The core of a small steering servo carries its motor, position sensor and gear shafts between two screwed covers; heights run from the servo's base, X from its middle. The body is 38×16 mm between seams at 2.8 and 17.3 mm, with 1.4 mm screws passing at X ±17.25, Y ±6.25 and a soft lead seal, 5.5×2.9 mm, in the +X end at the lower seam; at X −10.65 a 12 mm motor stands with its face at 17 mm, a 4 mm nose and a pinion up to 19.35 mm, and a 1.2 mm pin must stand above it, while a second pin at X −3 carries a 13.16 mm gear that meets the pinion at 18 to 19 mm. At X 6.5 the sensor's 3 mm shaft comes up inside the output gear's 5.2 mm socket, 19.6 to 22.6 mm high, which pushes sideways with up to 58 N. The sensor's body, 10 mm square with a 4 mm collar on top, also meets the 17 mm face, held by 1.4 mm screws through two lugs at X −0.9 and 13.9, and a 0.8 mm circuit board is clamped up against ledges at 9 mm; splashes must stay out, and we need 100,000 a year.

The hard part is a pin that must stand right above a spinning pinion. I bridge the pinion with a hood, open toward the gear, its underside 0.25 mm above the pinion, and press the pin 2.1 mm deep into its top. The gear then has to slide in sideways, so the rims that locate the top cover are interrupted there.

The piece is moulded in PA6-GF30, stiff enough for a 0.8 mm deck. A hollow stub, 5.12 mm across, carries the output gear with 0.08 mm of play. Its load acts 3.3 mm above the deck: 58 × 3.3 = 191 N·mm, or about 18 MPa. The pins' 1.19 mm seats are formed in the same half of the mould as the stub, which keeps the three axes true to each other.

A full ring of 4.02 mm centres the motor's nose. The upper seam has a gasket groove inside the screws, and the 5.2×2.6 mm notch squeezes the lead seal by 0.15 mm a side.

The model, in CadQuery:

```python
"""Middle case."""

import math
import cadquery as cq

LENGTH, WIDTH, CORNER_R = 38, 16, 1
DRAFT = 0.5
SLOPE = math.tan(math.radians(DRAFT))
LOWER_SEAM = 2.8
UPPER_SEAM = 17.3
EDGE_R = 0.3
WALL, SIDE, RIB, LEAD_IN, FINE_LEAD = 1, 1.1, 0.9, 0.3, 0.15  # SIDE: the upright walls
ROOM_L = LENGTH - 2 * SIDE
ROOM_W = WIDTH - 2 * SIDE
LAP_GAP = 0.03
LIP_T = 0.9
SPIGOT_H = 1.3
GROOVE_W, GROOVE_H = 0.6, 0.75  # the gasket is squeezed 25% and fills 84%
STEP_Z, DECK_UNDER, DECK_Z = UPPER_SEAM - GROOVE_H - RIB, 17, 17.8
SCREW_X = 17.25
SCREW_Y = 6.25
POST_R = 1.9
SCREW_HOLE = 1.6
PILOT_D = 1.2
TIP_ROOM = 0.6
OUTPUT_X, OUTPUT_CENTRES, PIN_CENTRES = 6.5, 9.5, 7.65
MIDDLE_X = OUTPUT_X - OUTPUT_CENTRES
MOTOR_X = MIDDLE_X - PIN_CENTRES
PIN_TOP = 30.3
MIDDLE_PIN_L = 16
OUTER_PIN_L = 10
PRESS_SEAT_D = 1.19
PIN_BOSS_D = 3
SEAT_LEAD = 0.25
NEST_PLAY = 0.3
NEST_DEPTH = 0.2
HOOD_D, HOOD_ROOF_D, HOOD_UNDER, HOOD_TOP, HOOD_BOSS_TOP, HOOD_MOUTH = 5.6, 3.8, 19.6, 20.4, 22.4, 0.9
GEAR1_Z = DECK_Z - NEST_DEPTH
SCAR_H = 0.5
WELL_D = 2
SOCKET_D = 5.2
JOURNAL_PLAY = 0.08
STUB_TOP = 22.6
STUB_D = SOCKET_D - JOURNAL_PLAY
MOTOR_D = 12
NOSE_D = 4
PILOT_PLAY = 0.02
MOTOR_GAP = 0.02
MOTOR_ROOM = 12.3
MOTOR_RIB_Z = 6.5
BULKHEAD_X = MOTOR_X + MOTOR_D / 2 + RIB
POT_W = 10
POT_H = 4.6
POT_SHAFT = 3
POT_GAP = 0.1
POT_COLLAR_D = 4
POT_COLLAR_H = 0.5
POT_LUG_X = 7.4
POT_LUG_T = 1.2
POT_SCREW_L = 4
POT_RIB_Z = 14
POT_Z = DECK_UNDER - POT_H
POT_PILOT_END = POT_Z + POT_SCREW_L + TIP_ROOM
POT_SCREWS = [(OUTPUT_X + side * POT_LUG_X, 0) for side in (1, -1)]
BOARD_Z = 8.2
BOARD_T = 0.8
LEDGE_Y, LEDGE_XS = 5.7, [OUTPUT_X + side * (POT_W / 2 + POT_GAP + RIB / 2) for side in (-1, 1)]
NOTCH_W = 5.2
NOTCH_H = 2.6
LOWER_SEATS = [(MIDDLE_X, GEAR1_Z - SCAR_H, PIN_TOP - MIDDLE_PIN_L), (MOTOR_X, HOOD_BOSS_TOP, PIN_TOP - OUTER_PIN_L)]
SCREWS = [(sx * SCREW_X, sy * SCREW_Y) for sx in (1, -1) for sy in (1, -1)]


def level(z):
    return cq.Workplane("XY", origin=(0, 0, z))


def rounded(length, width, radius):
    return cq.Sketch().rect(length, width).vertices().fillet(radius)


def cone(r0, r1, height, x, y, z):
    """A cone along Z that stands on (x, y, z)."""
    return cq.Workplane(obj=cq.Solid.makeCone(r0, r1, height, cq.Vector(x, y, z), cq.Vector(0, 0, 1)))


def notched_block(z0, z1, length, width, radius, angle=DRAFT):
    """A block that narrows from z0 to z1, and whose corners give way to the four screws."""
    corners = (
        level(z0)
        .rarray(2 * (SCREW_X + radius), 2 * (SCREW_Y + radius), 2, 2)
        .placeSketch(rounded(4 * radius, 4 * radius, radius))
        .extrude(z1 - z0, taper=-angle)
    )
    return level(z0).rect(length, width).extrude(z1 - z0, taper=angle).cut(corners)


def room_block(z0, z1, inset=0, angle=DRAFT):
    return notched_block(z0, z1, ROOM_L - 2 * inset, ROOM_W - 2 * inset, POST_R + inset, angle)


def seam_groove():
    """The gasket's way round the spigot; it passes inside the screws."""
    floor = UPPER_SEAM - GROOVE_H
    outer = room_block(UPPER_SEAM, floor, LAP_GAP - GROOVE_W, angle=0)
    return outer.cut(room_block(UPPER_SEAM, floor, LAP_GAP, angle=0))


def bore(d, z0, z1, mouths=(), lead=LEAD_IN, at=(0, 0)):
    """A hole along Z, with a lead-in at each of its ends that is named in mouths."""
    r = d / 2
    low = [(r + lead, z0), (r, z0 + lead)] if z0 in mouths else [(r, z0)]
    high = [(r, z1 - lead), (r + lead, z1)] if z1 in mouths else [(r, z1)]
    return (
        cq.Workplane("XZ")
        .polyline([(0, z0), *low, *high, (0, z1)])
        .close()
        .revolve(360, (0, 0, 0), (0, 1, 0))
        .translate((at[0], at[1], 0))
    )


def hood_bore():
    """The seat of the motor's nose, a full ring in the deck, and above it the room for the pinion."""
    return bore(NOSE_D + PILOT_PLAY, DECK_UNDER, HOOD_UNDER, [DECK_UNDER], lead=FINE_LEAD, at=(MOTOR_X, 0))


def grommet_notch():
    """The notch in the end wall, with a lead-in on each side of its mouth."""
    half = NOTCH_W / 2
    side = [(half + FINE_LEAD, LOWER_SEAM), (half, LOWER_SEAM + FINE_LEAD), (half, LOWER_SEAM + NOTCH_H)]
    return (
        cq.Workplane("YZ", origin=(LENGTH / 2, 0, 0))
        .polyline([*side, *[(-y, z) for y, z in reversed(side)]])
        .close()
        .extrude(1.5 * WALL, both=True)
    )


spigot_top = UPPER_SEAM + SPIGOT_H

# Walls, and the spigot whose top is the gear deck
case = (
    level(LOWER_SEAM)
    .placeSketch(rounded(LENGTH, WIDTH, CORNER_R))
    .extrude(UPPER_SEAM - LOWER_SEAM, taper=DRAFT)
    .union(room_block(UPPER_SEAM, DECK_Z, LAP_GAP).faces(">Z").edges().chamfer(FINE_LEAD))
)

# A rim round each end of the deck locates the top cover; gear 1 slides in between them
rims = (
    room_block(UPPER_SEAM, spigot_top, LAP_GAP)
    .faces(">Z")
    .edges()
    .chamfer(LEAD_IN)
    .cut(room_block(spigot_top, UPPER_SEAM, LAP_GAP + LIP_T))
    .cut(level(UPPER_SEAM).moveTo(MIDDLE_X, 0).rect(ROOM_W, WIDTH).extrude(SPIGOT_H))
)
outside = case.union(rims).cut(seam_groove())
case = (
    outside.cut(room_block(LOWER_SEAM, STEP_Z).faces(">Z").edges().fillet(EDGE_R))
    .cut(room_block(STEP_Z, DECK_UNDER, LAP_GAP + LIP_T))
    .cut(bore(MOTOR_ROOM, STEP_Z, DECK_UNDER, at=(MOTOR_X, 0)))
)

# Ribs under the deck: bulkhead, motor ribs, potentiometer fence and board ledges
across, rib_l = WIDTH - WALL, (WIDTH - WALL) / 2 - LEDGE_Y
motor_rib_l = LENGTH / 2 - WALL / 2 + MOTOR_X
ribs = (
    level(DECK_UNDER)
    .pushPoints([(BULKHEAD_X - (RIB + 0.1) / 2 - 0.1, 0)])
    .rect(RIB + 0.3, across)
    .extrude(BOARD_Z - 0.5 - DECK_UNDER, taper=DRAFT)
    .pushPoints([(MOTOR_X, 0)])
    .rect(RIB + 0.1, across)
    .extrude(MOTOR_RIB_Z - DECK_UNDER, taper=DRAFT)
    .pushPoints([(MOTOR_X - motor_rib_l / 2, 0)])
    .rect(motor_rib_l, RIB + 0.1)
    .extrude(MOTOR_RIB_Z - DECK_UNDER, taper=DRAFT)
    .pushPoints([(x, side * (LEDGE_Y + rib_l / 2)) for x in LEDGE_XS for side in (1, -1)])
    .rect(RIB + 0.1, rib_l)
    .extrude(BOARD_Z + BOARD_T - DECK_UNDER, taper=DRAFT)
    .pushPoints([(x, 0) for x in (*LEDGE_XS, OUTPUT_X)])
    .rect(RIB + 0.1, across)
    .extrude(POT_RIB_Z - DECK_UNDER, taper=DRAFT)
)
for x, y in POT_SCREWS:
    ribs = ribs.union(cone(POST_R, POST_R + 0.1, POT_H - POT_LUG_T, x, y, POT_Z + POT_LUG_T))
ribs = ribs.union(
    cone(PIN_BOSS_D / 2 - 0.05, PIN_BOSS_D / 2, POT_H - POT_LUG_T, MIDDLE_X, 0, POT_Z + POT_LUG_T)
).intersect(outside)

# Pockets for the motor and the potentiometer
pocket_h = DECK_UNDER - MOTOR_RIB_Z
spread = pocket_h * SLOPE
motor_r = MOTOR_D / 2 + MOTOR_GAP
pot_mouth = POT_W + 2 * POT_GAP + 2 * spread
ribs = (
    ribs.cut(cone(motor_r + spread, motor_r, pocket_h, MOTOR_X, 0, MOTOR_RIB_Z))
    .cut(level(MOTOR_RIB_Z).moveTo(OUTPUT_X, 0).rect(pot_mouth, pot_mouth).extrude(pocket_h, taper=DRAFT))
    .cut(cone(MOTOR_D / 2 + 0.5, MOTOR_D / 2, 1.2, MOTOR_X, 0, MOTOR_RIB_Z))
)
case = case.union(ribs)

# On the deck: the output's stub with its ribs, and the hood, open toward gear 1, which carries the outer pin
stub = (
    level(DECK_Z)
    .moveTo(OUTPUT_X, 0)
    .circle(STUB_D / 2)
    .extrude(STUB_TOP - DECK_Z)
    .faces(">Z")
    .edges()
    .chamfer(LEAD_IN)
)
stub_rib = level(DECK_Z).moveTo(OUTPUT_X, 0).rect(RIB, ROOM_W - SIDE).extrude(spigot_top - DECK_Z)
hood_h = HOOD_TOP - DECK_Z
hood_mouth = level(DECK_Z).moveTo(MOTOR_X + HOOD_MOUTH + HOOD_D / 2, 0).rect(HOOD_D, HOOD_D).extrude(hood_h)
hood = (
    level(DECK_Z)
    .moveTo(MOTOR_X, 0)
    .circle(HOOD_D / 2)
    .extrude(hood_h)
    .cut(hood_mouth)
    .union(level(DECK_Z).moveTo(MOTOR_X, 0).circle(HOOD_ROOF_D / 2).extrude(hood_h))
    .union(level(HOOD_TOP).moveTo(MOTOR_X, 0).circle(PIN_BOSS_D / 2).extrude(HOOD_BOSS_TOP - HOOD_TOP))
)
case = case.union(stub).union(stub_rib).union(hood).cut(hood_bore())

# The nest that centres gear 1's hub until the pin is in, the well for its gate scar, and the pins' seats
case = case.cut(bore(PIN_BOSS_D + NEST_PLAY, GEAR1_Z, DECK_Z, [DECK_Z], lead=0.1, at=(MIDDLE_X, 0)))
case = case.cut(bore(WELL_D, GEAR1_Z - SCAR_H, GEAR1_Z, [GEAR1_Z], at=(MIDDLE_X, 0)))
for x, mouth, floor in LOWER_SEATS:
    case = case.cut(bore(PRESS_SEAT_D, floor, mouth, [mouth], lead=SEAT_LEAD, at=(x, 0)))

# The potentiometer's collar sits in line with the stub, its shaft passes free, and a screw holds each lug
collar_top = DECK_UNDER + POT_COLLAR_H + 0.05
case = case.cut(
    bore(POT_COLLAR_D + PILOT_PLAY, DECK_UNDER, collar_top, [DECK_UNDER], lead=FINE_LEAD, at=(OUTPUT_X, 0))
)
case = case.cut(bore(POT_SHAFT + 0.3, DECK_UNDER, STUB_TOP, at=(OUTPUT_X, 0)))
for point in POT_SCREWS:
    case = case.cut(
        bore(PILOT_D, POT_Z + POT_LUG_T, POT_PILOT_END, [POT_Z + POT_LUG_T], lead=FINE_LEAD, at=point)
    )

# Drafted screw holes
height = UPPER_SEAM - LOWER_SEAM
for x, y in SCREWS:
    case = case.cut(cone(SCREW_HOLE / 2 + height * 1.1 * SLOPE, SCREW_HOLE / 2, height, x, y, LOWER_SEAM))
case = case.cut(grommet_notch())

result = case
```
